We need 10,000 scales a year for the last digits of a balance: 0 to 10 g, read to 0.1 g.

- The slider weighs 4.55 g and acts on a beam with 101 mm arms. It is a sheet clip, 26.6 mm long, that wraps the bar and stays put by the friction of a spring tongue on the bar's back.
- In front, the clip's lips hide 2.5 mm of the bar at top and bottom. Its index tooth points down and ends 1 mm above the bar's centreline.
- The clip reaches 2.25 mm beyond the bar's top and bottom edges. A larger slider comes as close as 9.5 mm below the centreline.
- Fixing is by two M3 screws on the centreline, 127.5 mm each side of the middle. The posts behind them also stop the slider.
- Students read it at arm's length, in ordinary room light.

A 4.55 g slider needs 10 x 101 / 4.55 = 222 mm for 10 g. That makes 101 marks, 2.22 mm apart, which the eye separates easily.

Every mark starts 1 mm above the centreline, just where the index tooth ends, and runs down from there: 2 mm for 0.1 g, 3 mm for 0.5 g and 4 mm for 1 g. The longest ends 3 mm below the centreline, inside the strip that the lips leave open.

The bar is 264 x 12 x 2.5 mm, in 5052 aluminium. At 12 mm high, the clip reaches 8.25 mm below the centreline and clears the larger slider by 1.25 mm. The edges are plain, since friction alone holds this slider.

One laser set-up engraves the marks and figures, in lines 0.3 mm wide and deep, and cuts the 3.4 mm holes and the outline, so the scale sits true to its screws. Black anodising with white-filled marks and figures gives the contrast.

Without figures, nothing shows which end is zero, and a student must count up to ten long marks to read the grams. So the figures 0 to 10 stand above the 1 g marks, with 0 at the left, engraved and filled like the marks. At 2 mm high, from 1.3 to 3.3 mm above the centreline, they stay clear of the lips, and the index tooth hides only the one it points at. The figures on either side of that one are 22.2 mm away, and the clip ends at 13.3 mm, so they show which gram it is. At 600 mm, a 2 mm figure spans 11 minutes of arc, and a normal eye needs 5. The 1 has a flag and a foot, so that it isn't taken for a mark.

The part in FreeCAD (millimetres):

```python
"""Fine bar."""

import FreeCAD as App
import Part
from FreeCAD import Vector

M3_CLEAR = 3.4
UPRIGHT_X = 127.5
BAR_T, BAR_L, TICK_W, TICK_DEPTH = 2.5, 264, 0.3, 0.3
FINE_H = 12
FINE_TICKS = 101
FINE_TRAVEL = 222
FINE_MARKS = [(k * FINE_TRAVEL / (FINE_TICKS - 1) - FINE_TRAVEL / 2, 1 - n / 2, n) for k in range(FINE_TICKS) for n in [2 + (k % 5 == 0) + (k % 10 == 0)]]
FIGURE_Y, FIGURE_PITCH = 2.3, 1.6  # the middle of the figures, and the step between the digits of 10
FIGURES = [(digit, k * FINE_TRAVEL / 10 - FINE_TRAVEL / 2 + (i - (len(str(k)) - 1) / 2) * FIGURE_PITCH) for k in range(11) for i, digit in enumerate(str(k))]
# The strokes of a digit, 1.2 wide and 2 high: x and y of the middle, width, height, and the digits that have the stroke
FIGURE_STROKES = [
    (0, 0.85, 1.2, TICK_W, "02356789"),
    (0, 0, 1.2, TICK_W, "2345689"),
    (0, -0.85, 1.2, TICK_W, "01235689"),
    (-0.45, 0.425, TICK_W, 1.15, "045689"),
    (0.45, 0.425, TICK_W, 1.15, "0234789"),
    (-0.45, -0.425, TICK_W, 1.15, "0268"),
    (0.45, -0.425, TICK_W, 1.15, "03456789"),
    (0, 0, TICK_W, 2, "1"),
    (-0.3, 0.85, 0.6, TICK_W, "1"),
]
height = FINE_H
ticks = FINE_MARKS


def groove(x, y, wide, high):
    return Part.makeBox(wide, high, TICK_DEPTH, Vector(x - wide / 2, y - high / 2, BAR_T - TICK_DEPTH))


blank = Part.makeBox(BAR_L, height, BAR_T, Vector(-BAR_L / 2, -height / 2, 0))
uprights = [e for e in blank.Edges if e.BoundBox.ZLength > BAR_T / 2]
blank = blank.makeFillet(1, uprights)
blank = blank.cut([Part.makeCylinder(M3_CLEAR / 2, BAR_T + 2, Vector(x, 0, -1)) for x in (-UPRIGHT_X, UPRIGHT_X)])

blank = blank.cut([groove(x, y, TICK_W, n) for x, y, n in ticks])

for x, y, wide, high, digits in FIGURE_STROKES:
    grooves = [groove(at + x, FIGURE_Y + y, wide, high) for digit, at in FIGURES if digit in digits]
    blank = blank.cut(grooves)

result = blank.removeSplitter()
Part.show(result)
```
